The hub carries a glass code disc on the rear end of a motor shaft. Measure from the rear face of the bearing's inner ring (bore 8 mm, outside 11.5 mm), against which the hub must be clamped.

The shaft's stub is 5.98 mm across, ends at 8.5 mm and has an M3 thread 6.5 mm deep. Up to 4 mm the hub stands in a fixed 11 mm hole, whose rim is 14 mm across. The disc is 1 mm thick, its underside lies at 14.5 mm and its bore is 8.2 mm. It is shifted until it runs true within 0.003 mm, then bonded.

A fixed glass slit lies 0.5 mm below the disc, from 8.4 mm radius outward. If the shaft is pulled forward, the disc must never touch it. The read head comes in from the side to 7 mm from the axis, and a circuit board lies at 17 mm. Speed reaches 5,000 r/min. Make 100,000 a year.

Everything is round and must share one axis, so the hub is turned from 6061-T6 with nose, bore and disc seat in one chucking.

Its 10.4 mm nose passes the fixed hole with 0.3 mm all round and bears on the inner ring. The 6 mm bore is 9 mm deep, 0.5 mm more than the stub, so an M3 screw through the web pulls the nose home. The screw's head sinks in a 6.2 mm counterbore and leaves the top clear.

At 4.25 mm a collar of 13 mm begins. It stands 0.25 mm above the fixed rim and meets it before the disc has used up its 0.5 mm. Between collar and disc the waist is 9.4 mm.

The disc rests on a 12 mm seat, clear of the slit. An 8 mm pilot, 0.8 mm high, leaves 0.1 mm all round for centring and stays below the disc's upper face.

The model, in build123d:

```python
"""Encoder hub. Its screw clamps it against the inner ring at any angle; the angle to the poles is then stored in the encoder."""

from build123d import *

SHAFT_OUT = 25
FLANGE_T, HOUSING_L, BRACKET_T = 5, 56, 4
BOLT_HOLE = 3.4
LEAD_IN = 0.3
FACE_Z = SHAFT_OUT
HOUSING_Z = FACE_Z + FLANGE_T
BRACKET_Z = HOUSING_Z + HOUSING_L
SEAL_Z = BRACKET_Z + BRACKET_T
REAR_BEARING = (8, 19, 6, 11.5)  # 698
REAR_BEARING_Z = BRACKET_Z
DECK_H = 4.5
DECK_PILOT_H = 1.5
DECK_Z = SEAL_Z + DECK_H
STUB_D = 6
HUB_Z = REAR_BEARING_Z + REAR_BEARING[2]
HUB_NOSE_D, HUB_COLLAR_D, HUB_COLLAR_T, HUB_WAIST_D, HUB_SEAT_D, HUB_SEAT_T = 10.4, 13, 1.5, 9.4, 12, 2
HUB_BORE_L, HUB_WEB_Z, HUB_COUNTERBORE, HUB_PILOT_D, HUB_PILOT_H = 9, 11, 6.2, 8, 0.8
COLLAR_GAP = 0.25
DISC_Z = 106.5


def half_section(*points):
    """A section to revolve about z, from (diameter, z) points; a third number rounds that corner."""
    with BuildSketch(Plane.XZ) as section:
        Polygon(*[(d / 2, z) for d, z, *_ in points], align=None)
        for d, z, r in (point for point in points if len(point) == 3):
            fillet(section.vertices().sort_by_distance((d / 2, z, 0))[0], r)
    return section.sketch


def hub_profile():
    """The hub's outside as (diameter, z), from the nose that bears on the inner ring."""
    collar, seat = DECK_Z + DECK_PILOT_H + COLLAR_GAP - HUB_Z, DISC_Z - HUB_Z
    return [(HUB_NOSE_D - 2 * LEAD_IN, 0), (HUB_NOSE_D, LEAD_IN), (HUB_NOSE_D, collar), (HUB_COLLAR_D, collar), (HUB_COLLAR_D, collar + HUB_COLLAR_T),
            (HUB_WAIST_D, collar + HUB_COLLAR_T), (HUB_WAIST_D, seat - HUB_SEAT_T), (HUB_SEAT_D, seat - HUB_SEAT_T), (HUB_SEAT_D, seat),
            (HUB_PILOT_D, seat), (HUB_PILOT_D, seat + HUB_PILOT_H - 0.2), (HUB_PILOT_D - 0.4, seat + HUB_PILOT_H)]


top = DISC_Z - HUB_Z + HUB_PILOT_H
with BuildPart() as hub:
    revolve(half_section(*hub_profile(), (HUB_COUNTERBORE, top), (HUB_COUNTERBORE, HUB_WEB_Z), (BOLT_HOLE, HUB_WEB_Z), (BOLT_HOLE, HUB_BORE_L),
                         (STUB_D, HUB_BORE_L), (STUB_D, LEAD_IN), (STUB_D + 2 * LEAD_IN, 0)), Axis.Z)

result = hub.part
```
